- This pane closes the front opening of a floor robot's bumper. An infrared obstacle sensor looks out through it.
- Datum: the robot's vertical axis and the floor.
- Bumper: 2.5 mm wall. Its outer surface is a cone of 167.3 mm radius at 50 mm height, leaning in by 3.5 degrees upward.
- Opening: 87.6 x 18.6 mm with round ends, centred straight ahead at 50 mm height. Around it the bumper can give a seat up to 3 mm wide and up to half its wall deep. Local relief for a moulding mark is possible.
- Sensor: two lamps and a receiver behind the pane, which should be hidden from view.
- The outside must be flush, so that nothing catches on furniture.
- Indoor use, wiped with damp cloths, knocked daily.
- 100,000 a year.

The pane has to pass infrared, look black and survive knocks, so I choose polycarbonate with a dye that is clear to infrared. It is injection moulded in a polished tool, because scratches or flow marks would scatter the lamps' light back into the receiver.

Both faces follow the bumper's cone, so the outside is flush and the thickness even. I make it 1.1 mm thick, which leaves 1.4 mm of the bumper's wall under the seat.

The outline is 92 x 23 mm with round ends. That overlaps the opening by 2.2 mm all round, enough for a line of adhesive. The edges run straight fore and aft, so the pane enters its seat from the front.

The gate can't stand on the visible face. One tip is cut back by 0.4 mm to a small flat, and the gate's stub stays there, within the round outline.

The part in CadQuery (millimetres):

```python
"""Front window."""

import math
import cadquery as cq

GATE_FLAT = 0.4  # a window's gate stands on a flat at one tip
LEAN = 3.5  # degrees by which bumper and skirt lean in
BODY_R = 169.5  # at the foot of bumper and skirt
SKIRT_Z = 14
TOP_Z = 80
WINDOW_Z = 50
WINDOW_R = 161
WINDOW_L = 92
WINDOW_H = 23
WINDOW_T = 1.1

top_r = BODY_R - (TOP_Z - SKIRT_Z) * math.tan(math.radians(LEAN))

bumper_skin = (
    cq.Workplane("XZ")
    .polyline([(BODY_R - WINDOW_T, SKIRT_Z), (BODY_R, SKIRT_Z), (top_r, TOP_Z), (top_r - WINDOW_T, TOP_Z)])
    .close()
    .revolve(360, (0, 0, 0), (0, 1, 0))
)

# A window's outline, drawn along the slide that forms it
window_tool = (
    cq.Workplane("XZ", origin=(0, 8 - WINDOW_R, WINDOW_Z))
    .slot2D(WINDOW_L, WINDOW_H)
    .extrude(40)
)

# All within reach of the tip at which a window is gated
window_tip = (
    cq.Workplane("XY", origin=(WINDOW_L / 2 - GATE_FLAT, -200, 0))
    .box(100, 200, 90, centered=False)
)

pane = bumper_skin.intersect(window_tool).cut(window_tip)

result = pane
```
